- On the left front suspension arm of a tracked robot, this lever works the shock absorber and carries a shoe that backs the belt.
- Datum: pivot axis and the lever's inboard face. Seen from outboard, X runs to the shock pin and the arm lies 30° anticlockwise from X.
- Hub: hexagon 26 mm across flats, corners turned to 28.5 mm, one corner along the arm. It is clamped by a nut 35 mm across and 4 thick, whose seat is 5 mm from the datum face.
- Shock pin: M4, at X 35.5. The eye seats 18 mm out, and its middle is at 22.
- Shoe: two M4 screws at (18.5, -15.8) and (-0.6, -24.4), seating 34 mm out. The shoe is 32 mm wide.
- Loads: 200 N from the shock; 245 N at the shoe's middle, away from or toward the pivot.
- Mud and water. Five a year.

Two neighbours sit at different heights above the plate, so the part is milled from one block of 6061. Bolted-on posts would add joints just where the bending is greatest.

- **Plate:** 5 mm thick, as the nut's seat requires. Its outline wraps the hub, both shoe screws and the pin.
- **Shock post:** 10 mm round, up to 18 mm. The shock pushes 17 mm beyond the plate: 200 N x 17 mm gives about 35 MPa at its root.
- **Shoe pedestal:** one wall, 8 mm thick and 29 long, joins both screws up to 34 mm. Two separate posts would be weaker against a push on the shoe. Its inner face clears the nut by 0.5 mm, which limits the thickness. With 245 N on the shoe its root sees about 40 MPa.
- **Threads:** M4, 13.5 mm deep for the shoe and 7 mm for the pin.

The hexagon is turned 30° from the lever, with R3.2 corners from the cutter.

CAD program (CadQuery, mm):

```python
"""Left front lever."""

import math
import cadquery as cq

PITCH = {3: 0.5, 4: 0.7, 5: 0.8, 6: 1.0, 8: 1.25, 10: 1.5}
CORNER = 3.2  # the inside corners of pockets and hexagons are left round by the cutter
HULL_Y = 120
ARM_T = 6
ARM_OFFSET = 26
PLATE_T = 8
PLATE_Y = HULL_Y + PLATE_T
STUB_FOOT = 0.5
HUB_Y = PLATE_Y + STUB_FOOT
HUB_FLANGE = 1.5
HUB_AF = 26
HEX_PLAY = 0.15  # across the flats in acetal, half of it in metal
FORK_T = 5
FORK_Y = HUB_Y + HUB_FLANGE
ARM_Y = FORK_Y + FORK_T
LEVER_Y = ARM_Y + ARM_T
LEVER_T = 5
LEVER_L = 35.5
LEVER_TIP_D = 13
FRONT_LEVER_TURN = -30
POST_THREAD = 7
NUT_D = 35
BRACKET_T = 5
BRACKET_LIFT = 20
EYE_LIFT = 6
BRACKET_Y = PLATE_Y + BRACKET_LIFT
EYE_D = 10
SHOE_TURN = 264
SHOE_AT = 22
SHOE_SCREW = 10.5
SHOE_W = 32
WHEEL_W = 38
AXLE_FLANGE = 5
AXLE_Y = ARM_Y + ARM_T + ARM_OFFSET
WHEEL_Y = AXLE_Y + AXLE_FLANGE
TRACK_Y = WHEEL_Y + WHEEL_W / 2
SHOE_Y = TRACK_Y - SHOE_W / 2
PEDESTAL_W, PEDESTAL_THREAD = 8, 13.5  # behind the shoe


def polar(r, angle, at=(0, 0)):
    return (at[0] + r * math.cos(math.radians(angle)), at[1] + r * math.sin(math.radians(angle)))


def heading(a, b):
    return math.degrees(math.atan2(b[1] - a[1], b[0] - a[0]))


SHOE_MOUNTS = [polar(SHOE_SCREW, SHOE_TURN - FRONT_LEVER_TURN + a, polar(SHOE_AT, SHOE_TURN - FRONT_LEVER_TURN)) for a in (-90, 90)]


def wrap(circles):
    """A band laid anticlockwise round (centre, radius) circles: the heading of each straight run."""
    return [heading(a, b) - math.degrees(math.asin((rb - ra) / math.dist(a, b))) for (a, ra), (b, rb) in zip(circles, circles[1:] + circles[:1])]


def band(circles):
    """The outline of a band round (centre, radius) circles: straight runs and arcs."""
    runs = wrap(circles)
    outline = cq.Workplane("XY")
    for k, (centre, r) in enumerate(circles):
        turn = (runs[k] - runs[k - 1]) % 360
        start, middle, end = [polar(r, runs[k - 1] - 90 + turn * f, centre) for f in (0, 0.5, 1)]
        outline = outline.lineTo(*start) if k else outline.moveTo(*start)
        outline = outline.threePointArc(middle, end)
    return outline.close()


def hexagon(across, height, turn=0):
    return (
        cq.Workplane("XY")
        .transformed(rotate=(0, 0, turn))
        .polygon(6, across / math.cos(math.radians(30)))
        .extrude(height)
        .edges("|Z")
        .fillet(CORNER)
    )


def tapped(d, depth):
    """A blind tapped hole below z = 0, with the tap drill's run-on and point."""
    core, end = (d - PITCH[d]) / 2, depth + 2 * PITCH[d]
    return (
        cq.Workplane("XZ")
        .polyline([(0, 0), (0, -end - 0.6 * core), (core, -end), (core, -depth), (d / 2, -depth), (d / 2, 0)])
        .close()
        .revolve(360, (0, 0), (0, 1))
    )


def make_front_lever():
    """The front arm's lever points down; it carries the shoe on a pedestal, and its shock on a post."""
    lever = band([((0, 0), NUT_D / 2), *[(p, 6) for p in SHOE_MOUNTS], ((LEVER_L, 0), LEVER_TIP_D / 2)]).extrude(LEVER_T)
    lever = lever.cut(hexagon(HUB_AF + HEX_PLAY / 2, LEVER_T, FRONT_LEVER_TURN))

    post = BRACKET_Y + BRACKET_T + EYE_LIFT - LEVER_Y
    lever = lever.union(cq.Workplane("XY").center(LEVER_L, 0).circle(EYE_D / 2).extrude(post))

    pedestal = SHOE_Y - LEVER_Y
    shoe_turn = SHOE_TURN - FRONT_LEVER_TURN
    lever = lever.union(
        cq.Workplane("XY")
        .center(*polar(SHOE_AT, shoe_turn))
        .slot2D(2 * SHOE_SCREW + PEDESTAL_W, PEDESTAL_W, shoe_turn + 90)
        .extrude(pedestal)
    )

    for p in SHOE_MOUNTS:
        lever = lever.cut(tapped(4, PEDESTAL_THREAD).translate((*p, pedestal)))
    return lever.cut(tapped(4, POST_THREAD).translate((LEVER_L, 0, post)))


result = make_front_lever()
```
